Hang a small electric motor crosswise under the main beam of a toy tractor.

- Beam: 12.5 mm wide, flat underneath, with two vertical M4 screws on its centre line, 25.4 mm apart. The motor stands midway between them.
- Motor axis: 19.05 mm below the beam's underside. Its front face is 8.7 mm to the left of the beam's centre line.
- Motor front: a 6.2 mm locating boss, 1.7 mm long, with the shaft through it.
- The motor's cover is held from the front by two 2.9 mm tapping screws, 13.4 mm above and below the axis.
- A rubber band pulls the shaft backward with under 2 N, about 18 mm in front of the motor's face.
- Some sideways adjustment is wanted to line up the band.
- Builders will reuse it on a 12.7 mm grid.
- Quantity: 12,000 a year.

The motor needs an upright face and the beam a level one, so I fold a plate. It is S235, 1 mm thick, made in a progressive die and zinc plated. The band's moment is only about 36 N·mm, so stiffness is no concern.

The web is 38.1 mm square over its bends, three pitches. Half of that is exactly the 19.05 mm from the beam to the motor's axis. A 6.4 mm hole centres the boss, two 3.2 mm holes take the cover's screws, and six 4.2 mm holes fill the grid beside them.

The upper flange is 13 mm wide and bolts under the beam. Its three slots are 7.5 mm long, so the plate can slide about 3 mm toward the beam to line up the band. The lower flange is the same, which stiffens the free edge and lets builders bolt the plate up from either side. The flanges' outer corners are rounded by 3.5 mm.

The part in FreeCAD (millimetres):

```python
"""Motor plate, lying on its front face. The origin is on the motor's axis, +Y is up on the tractor, +Z points to its right, and the motor's face sits at z = 1."""

import FreeCAD as App
import Part
from FreeCAD import Vector

PITCH = 12.7
HOLE = 4.2
STRIP_T = 1
BEND_R = 1
PLATE_HOLES, PLATE_CORNER = 3, 3.5
PLATE_SIZE = PLATE_HOLES * PITCH
FLANGE_W, FLANGE_SLOT, FLANGE_SLOT_AT = 13, 7.5, 7.1  # from the web's inner face
PILOT_HOLE, FIXING_HOLE, FIXING_AT = 6.4, 3.2, 13.4  # for the motor's boss and the housing's screws

HEIGHT = STRIP_T + FLANGE_W


def row(count):
    return [(i - (count - 1) / 2) * PITCH for i in range(count)]


def block(length, width, bottom, top, radius):
    """A box centred on the Z axis, with its two lower edges along X rounded."""
    box = Part.makeBox(length, width, top - bottom, Vector(-length / 2, -width / 2, bottom))
    edges = [e for e in box.Edges
             if abs(e.CenterOfMass.x) < 1e-6 and abs(e.CenterOfMass.z - bottom) < 1e-6]
    return box.makeFillet(radius, edges)


def hole(x, y, diameter):
    return Part.makeCylinder(diameter / 2, STRIP_T + 2, Vector(x, y, -1))


def slot(x, z):
    """A slot upright along Z, through both flanges."""
    r = HOLE / 2
    h = FLANGE_SLOT / 2 - r
    y = -PLATE_SIZE / 2 - 1
    a, b = Vector(x - r, y, z - h), Vector(x + r, y, z - h)
    c, d = Vector(x + r, y, z + h), Vector(x - r, y, z + h)
    wire = Part.Wire([
        Part.Arc(a, Vector(x, y, z - h - r), b).toShape(),
        Part.LineSegment(b, c).toShape(),
        Part.Arc(c, Vector(x, y, z + h + r), d).toShape(),
        Part.LineSegment(d, a).toShape(),
    ])
    return Part.Face(wire).extrude(Vector(0, PLATE_SIZE + 2, 0))


PLATE_GRID = [(x, y) for x in row(PLATE_HOLES)[::2] for y in row(PLATE_HOLES)]
FIXINGS = [(0, -FIXING_AT), (0, FIXING_AT)]

# The web with its two flanges
outer = block(PLATE_SIZE, PLATE_SIZE, 0, HEIGHT, BEND_R + STRIP_T)
inner = block(PLATE_SIZE + 2, PLATE_SIZE - 2 * STRIP_T, STRIP_T, HEIGHT + 1, BEND_R)
part = outer.cut(inner)

# Round the flanges' free corners
corners = [e for e in part.Edges
           if abs(abs(e.CenterOfMass.x) - PLATE_SIZE / 2) < 1e-6
           and abs(e.CenterOfMass.z - HEIGHT) < 1e-6]
part = part.makeFillet(PLATE_CORNER, corners)

cutters = [hole(0, 0, PILOT_HOLE)]
cutters += [hole(x, y, HOLE) for x, y in PLATE_GRID]
cutters += [hole(x, y, FIXING_HOLE) for x, y in FIXINGS]
cutters += [slot(x, STRIP_T + FLANGE_SLOT_AT) for x in row(PLATE_HOLES)]

result = part.cut(cutters).removeSplitter()
Part.show(result)
```
